- Covers the front of a research robot's chest and guards its electronics.
- Datum: the waist axis at floor level; x left, y back, z up.
- Frame: M3 threads face up at x ±30, y -1 on a deck at z 819.3, and down at x ±37, y 0 under a base at z 686.
- Behind: a back cover that begins at y 5.3.
- Board and leads reach forward to y -40.
- Speaker: 40 mm across, centred on x 0, z 789, its face at y -28. It must be heard.
- Shoulder servos leave on both sides: their noses reach 21 mm ahead, up and down from y 5, z 792, and 21.4 mm at their rounded corners.
- The neck, 27 mm across, turns at x 0, y 5; the waist tube is 30 mm across at x 0, y 0.
- Light, and smooth to look at and touch. No money for moulds.
- 40 a year.

A doubly curved cover at 40 a year, with no mould to pay for, suits sintered PA12, smoothed and painted. I shape it as a cushion, about 176 mm wide, 150 high and 52 deep. The curves stiffen it, so the skin can be 1.8 mm. Inside, its front lies at y -45, 5 mm ahead of the leads.

Four solid bosses, 9.4 mm across, lead the screws from outside to the frame. Each screw head sits in a well on 3.7 mm of nylon.

The rear edge is cut flat at y 5, 0.3 mm short of the back cover. Each side has an opening of 22 mm radius, which clears a servo's nose by 1 mm ahead, above and below and by 0.6 mm at its rounded corners. The turning neck has 1 mm all round. The lower edge is notched for the waist tube. Three slots, 3.2 mm high, let the speaker out.

The part in CadQuery (millimetres):

```python
"""Chest shell."""

import math
import cadquery as cq

SPINE_Y = 5  # shoulders and neck stand this far behind the waist axis
SHOULDER_Z = 792
SHEET = 2.28
CLEARANCE = {2.5: 2.9, 3: 3.4, 4: 4.5}
LARGE_WIDTH, LARGE_NOSE = 50, 21
TUBE_D = 30  # waist and forearms
BASE_Z = 686
DECK_Z = SHOULDER_Z + LARGE_WIDTH / 2
DECK_TOP = DECK_Z + SHEET
SHELL_SCREWS_LOW, SHELL_SCREWS_TOP = [(x, 0) for x in (-37, 37)], [(x, -1) for x in (-30, 30)]
SHELL_SEAT = 3.7
SKIN = 1.8  # breastplate, head and hands are stiff by their curves
CHEST_OUTLINE = [(0, 827), (24, 827), (44, 826), (57, 819), (68, 806), (78, 791), (86, 776), (88, 761), (86, 744), (81, 722), (75, 701), (69, 686), (58, 678), (42, 677), (21, 677), (0, 677)]
CHEST_MIDDLE, CHEST_DEPTH, CHEST_FULLNESS = 752, 52, 3
CHEST_ARCH, CHEST_ARCH_HALF = 4, 42  # the lower edge rises over the waist tube
SPEAKER_SLOTS = [(797, 18), (789, 30), (781, 16)]  # height, length
NECK_D = 27


def symmetric(half):
    """Completes the corners of an outline's +x half."""
    return [*half, *((-c[0], *c[1:]) for c in half[::-1] if c[0])]


def chest_body(wall):
    """The breastplate as a cushion: its outline shrinks toward the front. With wall: the room inside."""
    wide, high = max(x for x, z in CHEST_OUTLINE), CHEST_OUTLINE[0][1] - CHEST_MIDDLE
    wires = []
    for turn in range(0, 85, 6):
        cos, sin = math.cos(math.radians(turn)), math.sin(math.radians(turn))
        reach = (cos**CHEST_FULLNESS + sin**CHEST_FULLNESS) ** (-1 / CHEST_FULLNESS)
        y = SPINE_Y + 2 - reach * sin * (CHEST_DEPTH + 2 - wall)
        size = reach * cos
        points = []
        for x, z in symmetric(CHEST_OUTLINE):
            arch = CHEST_ARCH * size**6 * max(1 - (x / CHEST_ARCH_HALF) ** 2, 0) * (z < CHEST_MIDDLE)
            points.append(cq.Vector(x * size * (1 - wall / wide), y, CHEST_MIDDLE + (z - CHEST_MIDDLE) * size * (1 - wall / high) + arch))
        edge = cq.Edge.makeSpline(points, periodic=True, parameters=list(range(len(points) + 1)))
        wires.append(cq.Wire.assembleEdges([edge]))
    return cq.Workplane(obj=cq.Solid.makeLoft(wires))


def posts(points, z, diameter, height):
    """Upright cylinders from height z; a negative height goes down."""
    return cq.Workplane("XY", origin=(0, 0, z)).pushPoints(points).circle(diameter / 2).extrude(height)


def screw_wells(points, face, way, depth):
    """Counterbored holes from outside a shell, toward the frame's face at that height."""
    return posts(points, face, CLEARANCE[3], way * SHELL_SEAT).union(posts(points, face + way * SHELL_SEAT, 6.4, way * depth))


room = (
    chest_body(SKIN)
    .cut(posts(SHELL_SCREWS_TOP, DECK_TOP, 9.4, 12))
    .cut(posts(SHELL_SCREWS_LOW, BASE_Z - 12, 9.4, 12))
)
shell = chest_body(0).cut(room)
shell = shell.cut(
    cq.Workplane("XY", origin=(0, SPINE_Y, CHEST_MIDDLE)).box(200, 20, 200, centered=(True, False, True))
)

for x in (-101, 41):
    opening = (
        cq.Workplane("YZ", origin=(x, SPINE_Y + 10, SHOULDER_Z))
        .slot2D(20 + 2 * LARGE_NOSE + 2, 2 * LARGE_NOSE + 2)
        .extrude(60)
    )
    shell = shell.cut(opening)

shell = shell.cut(posts([(0, SPINE_Y)], DECK_TOP, NECK_D + 2, 20))
shell = shell.cut(posts([(0, 0)], BASE_Z - 12, TUBE_D + 2, 14))
shell = shell.cut(cq.Workplane("XY", origin=(0, 5, BASE_Z - 5)).box(TUBE_D + 2.4, 10, 14))

for z, length in SPEAKER_SLOTS:
    shell = shell.cut(cq.Workplane("XZ", origin=(0, -34, z)).slot2D(length, 3.2).extrude(30))

shell = shell.cut(screw_wells(SHELL_SCREWS_TOP, DECK_TOP, 1, 8))
shell = shell.cut(screw_wells(SHELL_SCREWS_LOW, BASE_Z, -1, 8))

result = shell
```
